Mount a robot's electronics on one panel that is wired on the bench and lifted in whole. x is forward from the wheel axle, y left, z up from the floor.

It carries:
- three servo drives 120 × 86 mm, which need cooling; computer 120 × 110; safety controller 90 × 80; distributor 44 × 140; converter 56 × 120; contactor 60 × 50; fuse 80 × 32; resistor 130 × 30. Each has two M4 screws through 4 mm ears; 4 kg in all;
- a 110 × 150 mm board on five M3 posts.

It rests at z 202:
- on frame walls, with M6 screws at x −405 and −355, y ±271;
- on posts at x −585, y ±194. M6 posts continue above, each passing down up to 250 N.

Room: inside a cover of 733 mm radius about the axle. The charging contacts' bracket stands behind x −683, and its arms run forward under the panel, up to z 200. Ahead of x −330 only y ±180 is free, to x −140. Cables pass down to the rear scanner near x −580. 500 a year.

The drives' heat settles the material. Aluminium 5052 spreads it, and the panel stays bare so that the drives' bases touch metal. It is 4 mm thick, which gives the M4 screws one diameter of thread without nuts underneath.

The main area is 345 × 564 mm. Square rear corners would lie 736 mm from the axle and hit the cover, so they have 70 mm radii, which brings them to 716 mm. The area does not hold everything, so a tongue 315 mm wide runs forward to x −170 and takes the safety controller.

The upper posts screw through 7 mm holes into the lower ones. Their load squeezes the panel and does not bend it. A 70 × 31 mm window lets cables down to the scanner.

The outline and holes are laser cut, and the threads tapped in a jig. Nothing is bent, so the panel lies flat on its supports.

CAD program (CadQuery, mm):

```python
"""Electronics panel. x and y are the robot's; z = 0 is the panel's underside, 202 above the floor."""

import cadquery as cq

SIDES = (1, -1)  # left, then right
PLATE = 10
CHEEK_Y = 266
TRAY_Y = 205
PANEL_T, PANEL_SPAN, PANEL_Y, TONGUE = 4, (-680, -335), 282, (-170, -150, 165)
DRIVE_SPOTS = ((-420, 115), (-420, -112), (-420, -210))  # left wheel, right wheel, lift
COMPUTER_SPOT, CONTACTOR_SPOT, FUSE_SPOT, DISTRIBUTOR_SPOT, CONVERTER_SPOT = (-420, 4), (-515, 235), (-410, 225), (-560, 85), (-635, 85)
RESISTOR_SPOT = (-590, -232)
CONTROLLER_SPOT = (-229, 59)
SAFETY_BOARD = (110, 150)
SAFETY_SPOT = (-605, -108)


def both(points):
    return [(x, s * y) for s in SIDES for x, y in points]


def corners(dx, dy, x=0, y=0):
    return [(x + a * dx, y + b * dy) for a in SIDES for b in SIDES]


def window(x0, x1, y0, y1, r):
    return (
        cq.Workplane("XY")
        .center((x0 + x1) / 2, (y0 + y1) / 2)
        .rect(x1 - x0, y1 - y0)
        .extrude(PANEL_T)
        .edges("|Z")
        .fillet(r)
    )


ELECTRICS_SCREWS = both([(x, CHEEK_Y + PLATE / 2) for x in (-405, -355)])
HUMP_POSTS = both([(-585, TRAY_Y - 11)])
UNITS = {  # boxes on the electronics panel: size, places
    "Servo drive": ((120, 86, 40), DRIVE_SPOTS), "Computer": ((120, 110, 50), [COMPUTER_SPOT]), "Contactor": ((60, 50, 50), [CONTACTOR_SPOT]),
    "Main fuse": ((80, 32, 25), [FUSE_SPOT]), "Distributor": ((44, 140, 30), [DISTRIBUTOR_SPOT]), "Converter": ((56, 120, 35), [CONVERTER_SPOT]),
    "Braking resistor": ((130, 30, 20), [RESISTOR_SPOT]), "Safety controller": ((90, 80, 46), [CONTROLLER_SPOT])}


def ears(name):
    length, width, _ = UNITS[name][0]
    return [(s * (length / 2 + 7), s * (width / 2 - 7)) if length >= width else (s * (length / 2 - 7), s * (width / 2 + 7)) for s in SIDES]


UNIT_FIXINGS = [(x + u, y + v) for name, (_, spots) in UNITS.items() for x, y in spots for u, v in ears(name)]


def board_holes(size, spot=(0, 0)):
    return corners(size[0] / 2 - 5, size[1] / 2 - 5, *spot) + [spot] * (size[1] > 100)


(back, front), (tip, right, left) = PANEL_SPAN, TONGUE

panel = (
    cq.Workplane("XY")
    .polyline([
        (back, -PANEL_Y), (front, -PANEL_Y), (front, right), (tip, right),
        (tip, left), (front, left), (front, PANEL_Y), (back, PANEL_Y),
    ])
    .close()
    .extrude(PANEL_T)
)

# tongue, front corners, back corners
panel = panel.edges("|Z").filter(lambda e: abs(e.Center().y) < PANEL_Y - 1).fillet(8)
panel = panel.edges("|Z").filter(lambda e: abs(e.Center().y) > PANEL_Y - 1 and e.Center().x > back + 1).fillet(5)
panel = panel.edges("|Z and <X").fillet(70)

panel = panel.cut(window(-615, -545, -30, 1, 8))

for points, d in (
    (ELECTRICS_SCREWS + HUMP_POSTS, 7),
    (UNIT_FIXINGS, 4),
    (board_holes(SAFETY_BOARD, SAFETY_SPOT), 3),
):
    panel = panel.cut(cq.Workplane("XY").pushPoints(points).circle(d / 2).extrude(PANEL_T))

result = panel
```
